The gland closes the rod end of a hydraulic balancing cylinder and guides its chromed 30 mm rod over a stroke of about 230 mm. It fits a head of 90 mm diameter with a 58 mm bore and six M8 threads on a 74 mm circle. Two 8 mm oil ports enter that bore from opposite sides, with their centres 35 mm below the head's face, and must stay open. Inside go a rod seal of 30 x 40 x 8 and a metal-cased wiper of 30 x 40 x 5, and a rubber bellows is clipped round the outside at 90 mm diameter. Test pressure is 250 bar, the hall is dusty, and the yearly number is 400.

Continuously cast iron is my choice because the rod can run in it directly: it slides well on chrome and is dense enough to hold oil. It is turned, then drilled.

The spigot is 25 mm long, which stops 6 mm short of the ports' edges. It is 57.96 mm in diameter, and an O-ring of 3 mm cord in a groove 53 mm at its floor is squeezed about 17%. The rod's seal lies in a closed groove 9 mm wide near the inner end. It is folded in and cannot be pushed out. Outside it a land of 19 mm, bored 30.1, guides the rod, and the wiper is pressed in flush with the outer face.

At 250 bar the oil pushes on 1,935 mm² with 48 kN, or 8.1 kN on each M8 screw, about 220 MPa. The flange is 12 mm thick and 90 across, so its rim also takes the bellows.

The part in CadQuery (millimetres):

```python
"""Gland. z runs along the cylinder from its rear pivot toward the rod's end; the head's face is at z = 420."""

import cadquery as cq

PLAY = 0.04
RING_GROOVE = (4, 2.5)
ROD = 30
HEAD_SPAN = (320, 420)
CYLINDER_HEAD = 90
HEAD_BORE = 58
GLAND_RING, GLAND_FACE, ROD_SEAL, ROD_GROOVE = (37, 6), HEAD_SPAN[1] + 12, (30, 40, 8), (399, 408)  # the rod's seal is folded into a closed groove
GLAND_SEAL = (round(2 * (HEAD_BORE / 2 - RING_GROOVE[1])), HEAD_SPAN[1] - 8)  # bore, z
WIPER = (30, 40, 5)


def make_gland():
    z, r, bore, (z0, z1) = HEAD_SPAN[1], (HEAD_BORE - PLAY) / 2, ROD / 2 + 0.05, ROD_GROOVE
    rim, wiper, seal = CYLINDER_HEAD / 2, WIPER[1] / 2, ROD_SEAL[1] / 2

    # profile of (radius, z), chamfers included
    body = (
        cq.Workplane("XZ")
        .polyline([
            (bore, z - 25 + 0.6), (bore + 0.6, z - 25),
            (r - 1, z - 25), (r, z - 25 + 1),
            (r, z), (rim, z),
            (rim, GLAND_FACE - 1), (rim - 1, GLAND_FACE),
            (wiper + 0.6, GLAND_FACE), (wiper, GLAND_FACE - 0.6),
            (wiper, GLAND_FACE - WIPER[2]), (bore, GLAND_FACE - WIPER[2]),
            (bore, z1), (seal, z1), (seal, z0), (bore, z0),
        ])
        .close()
        .revolve(360, (0, 0), (0, 1))
    )

    # screw holes
    body = (
        body.faces(">Z")
        .workplane(origin=(0, 0, GLAND_FACE))
        .polarArray(GLAND_RING[0], 0, 360, GLAND_RING[1])
        .hole(9, 12)
    )

    # O-ring groove round the spigot
    wide, deep = RING_GROOVE
    groove = (
        cq.Workplane("XY", origin=(0, 0, GLAND_SEAL[1] - wide / 2))
        .circle(GLAND_SEAL[0] / 2 + deep)
        .circle(GLAND_SEAL[0] / 2)
        .extrude(wide)
    )
    return body.cut(groove)


result = make_gland()
```
